- Guides one of two ropes from a robot's winch to a hanging gripper. Two in a row serve each rope, which runs under the rear one, on the winch's side, and over the front one.
- Rope: 3 mm braided nylon, about 3.5 N steady, more in a jerk, at 115 mm/s.
- Shaft: 3.175 mm square steel, running in its own plastic bearings, so the pulley turns with it. Spacers on the shaft hold the pulley sideways.
- Room: 12.7 mm between the flanges of the side plates. A beam's face lies 19 mm below the axis, and the next pulley's axis is 50.8 mm away. The beam and the side plates end 6.35 mm ahead of the rear pulley's axis.
- The front pulley's rope drops through a bushed hole in that beam, 12.7 mm ahead of the axis.
- The rope may go slack and must not jump off.
- Dry, indoors.
- Needed: four a year.

Loads are a few newtons, so the groove decides the shape. I turn the pulley from acetal rod, which is light and easy on nylon rope, and broach it square so that it drives its shaft. The bearings then do the wearing.

The groove's floor is 15 mm across and 3.2 mm wide, just over the rope. Its sides open to 7.1 mm at the rim, so on the front pulley a slack rope falls back in. The 27 mm outside makes the groove 6 mm deep, twice the rope, and leaves 5.5 mm above the beam.

Under the rear pulley a slack rope drops out of the groove, and with nothing close below the rim it can come back up beside it and jump off. So I ask the pulley block's designer for a keeper under each rear pulley: a 3 mm aluminium strip, 25 mm long and 32 mm across, with rounded edges. It lies on top of the side plates' 1.3 mm lower flanges, under the nuts of the two screws 12.7 mm ahead of the axis, which become 3 mm longer, and reaches 6 mm past the axis. It leaves 5.5 - 1.3 - 3 = 1.2 mm under the rim. The centre of a slack rope on the strip is 1.5 mm up, still inside the groove, so a pull draws it back in. A 2 mm strip would leave 2.2 mm, and the soft braid could be squeezed through that. The rear pulley relies on this keeper and must not run without it.

The rope's centre runs at 9 mm radius, so it comes down 3.7 mm short of the hole and leans into it. The bush takes that rub.

The bore is 3.25 mm square, with a 5.2 mm countersink at each end to find the shaft. The pulley is 9.5 mm wide, with 1.2 mm lands at the rims, which leaves 1.6 mm a side between the flanges.

The model, in CadQuery:

```python
"""Pulley."""

import cadquery as cq

SQUARE_BORE = 3.25  # slides on the shaft
PULLEY_D, PULLEY_CORE, PULLEY_W, PULLEY_RIM, PULLEY_FLOOR = 27, 15, 9.5, 1.2, 3.2
SQUARE_MOUTH = 5.2


def countersinks(d, length):
    """The lead-ins at both ends of a bore that lies about z = 0."""
    depth = d / 2 - 1
    cone = cq.Solid.makeCone(1, d / 2, depth, pnt=cq.Vector(0, 0, length / 2 - depth))
    return cq.Workplane(obj=cone).mirror("XY", union=True)


half = [(0, PULLEY_W / 2), (PULLEY_D / 2, PULLEY_W / 2), (PULLEY_D / 2, PULLEY_W / 2 - PULLEY_RIM), (PULLEY_CORE / 2, PULLEY_FLOOR / 2)]

result = (
    cq.Workplane("XZ")
    .polyline([(r, -z) for r, z in half] + half[::-1])
    .close()
    .revolve(360, (0, 0), (0, 1))
    .cut(cq.Workplane("XY").box(SQUARE_BORE, SQUARE_BORE, PULLEY_W))
    .cut(countersinks(SQUARE_MOUTH, PULLEY_W))
)
```
